- The main link of a palletizing robot, from the shoulder's gearbox to the elbow.
- Datum: the shoulder axis; x along the arm, y forward when it stands upright, z toward the gearbox.
- Gearbox output at z = 90: 240 mm pilot, 12 M16 threads on a 190 mm circle, a 10 mm dowel at radius 97. It is full of grease.
- At x = 1,130 a fork, 120 mm between its ears, carries the elbow on 40 mm journals with two 40 x 80 x 32 mm taper bearings and 60 x 80 x 8 mm seals.
- A parallel rear link, up to 170 mm wide, lies in the same plane on the -y side. The pivot lines close to 163 mm.
- A 34 mm cable bundle comes in on the axis from -z and leaves on that side near x = 880.
- A buffer with M12 stud meets the rear link past the forward end.
- A 63 mm buffer on the turret meets the arm's -y side near x = 260, 2 degrees past the backward end.
- Peak loads: 11,000 N m from the gearbox, 50 kN along the arm.
- 150 a year.

The arm has to be stiff, hollow for the cables and bowed. With the pivot lines 163 mm apart, two straight links of this width would touch, so the arm's middle lies up to 76 mm forward of its pivot line. A cored sand casting in ductile iron gives that shape in one piece, and 150 a year pay for the pattern.

- Walls are 16 mm. At x = 600 the section is 166 x 136 mm; taken as a box, it sees about 30 MPa at peak load.
- The hub's flange takes the 12 screws. A 250 mm opening opposite lets them in, and a cover with a cable hole closes it.
- An 18 mm web shuts the hub's middle and keeps grease off the cables.
- The head is an eye 110 mm wide, 5 mm clear of each ear, with both bearing seats. The facing cut, 128 mm across, leaves a cast rim 2 mm high round each face, 3 mm clear of the ear.
- A 68 mm window lets the cables out, and a milled pad carries the buffer.
- Cast-on lugs clamp it for machining and are then cut to stubs.

CAD program (CadQuery, mm):

```python
"""Lower arm."""

import math
import cadquery as cq

DRAFT = 1.5
TAPER = math.tan(math.radians(DRAFT))
STOCK = 3  # on cast faces that are machined
LEAD_IN = 0.8
GROOVE_DEEP = 2.3
GROOVE_WIDE = 4
GRIP = 0.03  # off the bore that grips a bearing's outer ring: N7
DOWEL = 10
DOWEL_DEEP = 12
LUG, LUG_ROOT = (46, 26, 14), 8  # a clamping lug: long, wide, thick; and how far it reaches into the wall
PRINT = 40  # how far a core reaches out into the sand
LOWER_ARM = 1130
LINK_PLANE = 90  # from the arm's middle plane to the gearbox's output face

# The output of the cycloidal reducer RV-500N
REDUCER_OUTPUT, REDUCER_SEAL = 240, 218
REDUCER_CIRCLE, REDUCER_SCREWS, REDUCER_CLEAR = 190, 12, 17.5
REDUCER_DOWEL_AT = 97

EYE_HALF = 55
PIVOT_BEARING = 80
PIVOT_SHOULDER = 14
PIVOT_BORE = 68
PIVOT_CORE = 62
BUFFER_STUD = 12
GREASE_PORT = 10

ARM_HUB, ARM_WALL, ARM_EYE = 195, 16, 68
ARM_ROWS = [(-ARM_HUB, -ARM_HUB, ARM_HUB, -80, 80, 5), (90, -172, 205, -80, 80, 5), (200, -102, 205, -79, 79, 5), (300, -54, 195, -77, 77, 4.5), (450, -22, 175, -73, 73, 4.5),
            (600, -14, 152, -68, 68, 4.5), (750, -24, 128, -63, 63, 4.5), (900, -50, 100, -57, 57, 4.5), (1030, -64, 76, -51, 51, 4.5), (LOWER_ARM, -62, 62, -48, 48, 4.5)]
ARM_OUTPUT, ARM_COVER_SEAT, ARM_OPENING, ARM_WINDOW = LINK_PLANE, -88, 250, (880, 28, 66)
HUB_BOSS, HUB_PILOT, HUB_GRIP, HUB_SCREW_RING = 290, 5, 29, 218
HUB_WELL, HUB_WELL_DEEP, HUB_WEB = 120, 4, 18  # a web shuts the hub, between a well on each side
ARM_PAD, ARM_PAD_FACE = (76, 72), -ARM_HUB - 3  # carries the arm's buffer
ARM_SPOTS = [(752, 36, 66, 66), (378, 88, 78, 32)]  # two low round pads on the side toward the gearbox: x, y, z, diameter


def polar(radius, angle):
    return (radius * math.cos(math.radians(angle)), radius * math.sin(math.radians(angle)))


# Cast on at the parting, to clamp a casting to the machine's table: x, y, and the way out
ARM_LUGS = [*[(*polar(ARM_HUB + 1.5, angle), angle) for angle in (135, 225)], (960, 90, 79), (960, -60, -98)]


def slab(long, wide, corner, high, at):
    """A rounded rectangle drawn from the parting up and down to a total height, with draft."""
    outline = cq.Sketch().rect(long, wide).vertices().fillet(corner)
    return cq.Workplane("XY").placeSketch(outline).extrude(high / 2, taper=DRAFT).mirror("XY", union=True).translate((*at, 0))


def turned(profile, at=(0, 0)):
    """A solid of revolution about z through (diameter, z)."""
    return cq.Workplane("XZ").polyline([(d / 2, z) for d, z in profile]).close().revolve(360, (0, 0, 0), (0, 1, 0)).translate((*at, 0))


def rod(d, start, end, at=(0, 0)):
    return turned([(0, start), (d, start), (d, end), (0, end)], at)


def boss(d, root, top, at=(0, 0)):
    """A cast boss that is d across at its top, and grows by the draft toward its root."""
    return turned([(0, root), (d + 2 * TAPER * abs(top - root), root), (d, top), (0, top)], at)


def disc(d, half, at, edge=6):
    """A cast eye that is d across at the parting, with draft and a rounded edge on both sides."""
    end = d - 2 * TAPER * half
    return turned([(0, -half), (end, -half), (d, 0), (end, half), (0, half)], at).faces("<Z or >Z").edges().fillet(edge)


def fitted(d, floor, top, at=(0, 0)):
    """A machined bore from its floor to its mouth, with a lead-in."""
    way = math.copysign(1, top - floor)
    mouth, out = d + 2 * (LEAD_IN + 0.5), top + way * 0.5
    return turned([(0, floor), (d, floor), (d, top - way * LEAD_IN), (mouth, out), (0, out)], at)


def section(x, y0, y1, z0, z1, n, slope):
    """The outline across X at x: y0 to y1 wide at the parting, z0 to z1 high."""
    y, half, edges = (y0 + y1) / 2, (y1 - y0) / 2, []
    turns = [k * math.pi / 400 for k in range(401)]
    rise = [abs(math.sin(t)) ** (2 / n) if 0 < k < 400 else 0 for k, t in enumerate(turns)]
    for high in (z1, z0):
        lean = min(slope * abs(high), 0.6 * half)
        fine = [cq.Vector(x, y + (half - lean * r) * math.copysign(abs(math.cos(t)) ** (2 / n), math.cos(t)), high * r) for t, r in zip(turns, rise)]
        run = [0]
        for a, b in zip(fine, fine[1:]):
            run.append(run[-1] + (b - a).Length)
        points, i = [fine[0]], 0
        for k in range(1, 16):
            s = run[-1] * k / 16
            while run[i + 1] <= s:
                i += 1
            points.append(fine[i] + (fine[i + 1] - fine[i]) * ((s - run[i]) / (run[i + 1] - run[i])))
        points.append(fine[-1])
        ways = [cq.Vector(0, -lean, way * high).normalized() * (run[-1] / 16) for way in (1, -1)]
        edges.append(cq.Edge.makeSpline(points, tangents=ways, parameters=[float(k) for k in range(17)], scale=False))
    return cq.Wire.assembleEdges(edges)


def hub_rows(row, radius):
    """Rows that close the start of a link as a hub about Z."""
    x, y0, y1, z0, z1, n = row
    rows = []
    for f in (0.14, 0.2, 0.3, 0.4, 0.5, 0.6, 0.7, 0.8, 0.87, 0.93, 0.97, 0.99, 1):
        high = (1 - (1 - f * f) ** (n / 2)) ** (1 / n)
        rows.append((x + radius * (1 - math.sqrt(1 - f * f)), y0 * f, y1 * f, z0 * high, z1 * high, n))
    return rows


def even(rows, count):
    """Rows at even steps, on curves that pass through the given ones without overshoot."""
    steps = [math.hypot(b[0] - a[0], max(abs(v - u) for u, v in zip(a[1:5], b[1:5]))) for a, b in zip(rows, rows[1:])]
    rates = [[(v - u) / h for u, v in zip(a, b)] for a, b, h in zip(rows, rows[1:], steps)]
    slopes = [rates[0], *([2 * p * q / (p + q) if p * q > 0 else 0 for p, q in zip(a, b)] for a, b in zip(rates, rates[1:])), rates[-1]]
    out = []
    for i in range(count):
        s, k = i * sum(steps) / (count - 1), 0
        while k < len(steps) - 1 and s > steps[k]:
            s, k = s - steps[k], k + 1
        t, h = s / steps[k], steps[k]
        out.append([(1 + 2 * t) * (1 - t) ** 2 * a + t * (1 - t) ** 2 * h * p + t * t * (3 - 2 * t) * b + t * t * (t - 1) * h * q for a, b, p, q in zip(rows[k], rows[k + 1], slopes[k], slopes[k + 1])])
    return out


def flowing(rows, hub):
    """A smooth, drafted solid along X through rows; hub: the radius that closes its start."""
    rows = even(hub_rows(rows[0], hub) + rows[1:], 40)
    pairs = [(rows[max(k - 1, 0)], rows[min(k + 1, len(rows) - 1)]) for k in range(len(rows))]
    steep = [min(math.hypot(1, max(abs(b[1] - a[1]), abs(b[2] - a[2])) / (b[0] - a[0])), 4) for a, b in pairs]
    return cq.Workplane(obj=cq.Solid.makeLoft([section(*row, TAPER * s) for row, s in zip(rows, steep)]))


def core_section(x, y0, y1, z0, z1, n):
    """As section, in straight runs."""
    y, half, corner = (y0 + y1) / 2, (y1 - y0) / 2, 0.5 ** (1 / n) + 0.01
    quarter = [(1, 0), (0.98, 0.55), (corner, corner), (0.55, 0.99)]
    side = quarter + [(0, 1)] + [(-across, high) for across, high in quarter[:0:-1]]
    return cq.Wire.makePolygon([cq.Vector(x, y + way * half * across, z * high) for way, z in ((1, z1), (-1, z0)) for across, high in side], close=True)


def hollow(rows, wall, hub):
    """The room inside a flowing solid, as its core box makes it"""
    def slope(k, i):
        a, b = rows[max(k - 1, 0)], rows[min(k + 1, len(rows) - 1)]
        return (b[i] - a[i]) / (b[0] - a[0]) * (k > 0)

    inner = [(r[0], *(r[i] + wall * math.hypot(1, slope(k, i)) * (1 if i % 2 else -1) for i in range(1, 5)), r[5]) for k, r in enumerate(rows)]
    inner = even(hub_rows((inner[0][0] + wall, *inner[0][1:]), hub - wall) + inner[1:], 26)
    return cq.Workplane(obj=cq.Solid.makeLoft([core_section(*row) for row in inner], ruled=True))


def lower_arm_body():
    body = (
        flowing(ARM_ROWS, ARM_HUB)
        .union(boss(HUB_BOSS, 20, ARM_OUTPUT + HUB_PILOT + STOCK))
        .union(boss(HUB_BOSS + 4, -20, ARM_COVER_SEAT - STOCK))
        .cut(boss(HUB_WELL, ARM_OUTPUT + PRINT, ARM_OUTPUT - HUB_WELL_DEEP))
        .union(slab(ARM_PAD[0], 30, 6, ARM_PAD[1], (0, ARM_PAD_FACE - STOCK + 15)))
        .union(disc(2 * ARM_EYE, EYE_HALF + STOCK, (LOWER_ARM, 0)))
    )
    for x, y, z, d in ARM_SPOTS:
        body = body.union(boss(d, 40, z, (x, y)).faces(">Z").edges().fillet(1.5))
    long, wide, thick = LUG
    lug = slab(long + LUG_ROOT, wide, 4, thick, ((long - LUG_ROOT) / 2, 0))
    for x, y, angle in ARM_LUGS:
        body = body.union(lug.rotate((0, 0, 0), (0, 0, 1), angle).translate((x, y, 0)))
    return body


def lower_arm_core():
    return (
        hollow(ARM_ROWS[:-1] + [(LOWER_ARM - 60, -63, 70, -50, 50, 4.5)], ARM_WALL, ARM_HUB)
        .cut(boss(HUB_SCREW_RING + 20, 90, ARM_OUTPUT - HUB_GRIP - STOCK))
        .cut(boss(HUB_BOSS - 4, -90, ARM_COVER_SEAT + 26))
        .union(boss(ARM_OPENING, -30, ARM_COVER_SEAT - PRINT))
        .union(boss(HUB_WELL, 30, ARM_OUTPUT - HUB_WELL_DEEP - HUB_WEB))
        .union(boss(ARM_WINDOW[2], -10, -60 - PRINT, ARM_WINDOW[:2]))
    )


eye = (LOWER_ARM, 0)
arm = lower_arm_body().cut(lower_arm_core()).cut(rod(PIVOT_CORE, -EYE_HALF - 25, EYE_HALF + 25, eye))

# hub face, reducer pilot and output seal
hub_face = ARM_OUTPUT + HUB_PILOT
inner, outer = REDUCER_SEAL - GROOVE_WIDE, REDUCER_SEAL + GROOVE_WIDE
arm = (
    arm.cut(rod(HUB_BOSS + 8, hub_face, hub_face + STOCK + 0.5))
    .cut(fitted(REDUCER_OUTPUT, ARM_OUTPUT, hub_face))
    .cut(turned([(inner, ARM_OUTPUT), (inner, ARM_OUTPUT - GROOVE_DEEP), (outer, ARM_OUTPUT - GROOVE_DEEP), (outer, ARM_OUTPUT)]))
)

# buffer pad, cover face and screw ring
screw_face = ARM_OUTPUT - HUB_GRIP
arm = (
    arm.cut(cq.Workplane("XY").box(ARM_PAD[0] + 30, 22, ARM_PAD[1] + 4).translate((0, ARM_PAD_FACE - 11, 0)))
    .cut(rod(HUB_BOSS + 12, ARM_COVER_SEAT, ARM_COVER_SEAT - STOCK - 0.5))
    .cut(rod(HUB_SCREW_RING, screw_face, screw_face - STOCK - 0.5))
)

# Both faces of the eye, which carries a pair of taper roller bearings and their seals
for way in (1, -1):
    arm = arm.cut(rod(128, way * EYE_HALF, way * (EYE_HALF + STOCK + 0.5), eye))
    arm = arm.cut(fitted(PIVOT_BEARING - GRIP, way * PIVOT_SHOULDER, way * EYE_HALF, eye))
arm = arm.cut(rod(PIVOT_BORE, -PIVOT_SHOULDER - 1, PIVOT_SHOULDER + 0.5, eye))

# The last cut takes the lugs off, but for a low stub
lug_cut = cq.Workplane("XY").box(LUG[0] + 1, LUG[1] + 2, LUG[2] + 2, centered=(False, True, True))
for x, y, angle in ARM_LUGS:
    arm = arm.cut(lug_cut.rotate((0, 0, 0), (0, 0, 1), angle).translate((x, y, 0)))

# reducer output screws
arm = arm.cut(
    cq.Workplane("XY", origin=(0, 0, screw_face - 2))
    .polarArray(REDUCER_CIRCLE / 2, 180 / REDUCER_SCREWS, 360, REDUCER_SCREWS)
    .circle(REDUCER_CLEAR / 2)
    .extrude(HUB_GRIP + 2)
)

# reducer dowel, reamed
drill, bottom = DOWEL - 0.3, ARM_OUTPUT - DOWEL_DEEP
arm = arm.cut(turned([(0, ARM_OUTPUT), (DOWEL + 2 * LEAD_IN, ARM_OUTPUT), (DOWEL, ARM_OUTPUT - LEAD_IN), (DOWEL, bottom),
                      (drill, bottom), (drill, bottom - 0.5), (0, bottom - 0.5 - 0.3 * drill)], (REDUCER_DOWEL_AT, 0)))

# cover screws, M6, 14 deep
for k in range(6):
    arm = arm.cut(turned([(0, ARM_COVER_SEAT), (6, ARM_COVER_SEAT), (6, ARM_COVER_SEAT + 14), (5, ARM_COVER_SEAT + 14),
                          (5, ARM_COVER_SEAT + 16.5), (0, ARM_COVER_SEAT + 18)], polar(270 / 2, 60 * k)))

# buffer stud
arm = arm.cut(cq.Workplane("XZ", origin=(0, ARM_PAD_FACE - 2, 0)).circle(BUFFER_STUD / 2).extrude(-(ARM_WALL + 7 + 2)))

# grease ports, in the hub's web and between the eye's two bearings
web = ARM_OUTPUT - HUB_WELL_DEEP - HUB_WEB
arm = arm.cut(rod(GREASE_PORT, web - 2, web + HUB_WEB))
arm = arm.cut(cq.Workplane("XZ", origin=(LOWER_ARM, ARM_EYE + 2, 0)).circle(GREASE_PORT / 2).extrude(ARM_EYE - PIVOT_BORE / 2 + 1 + 2))

result = arm
```
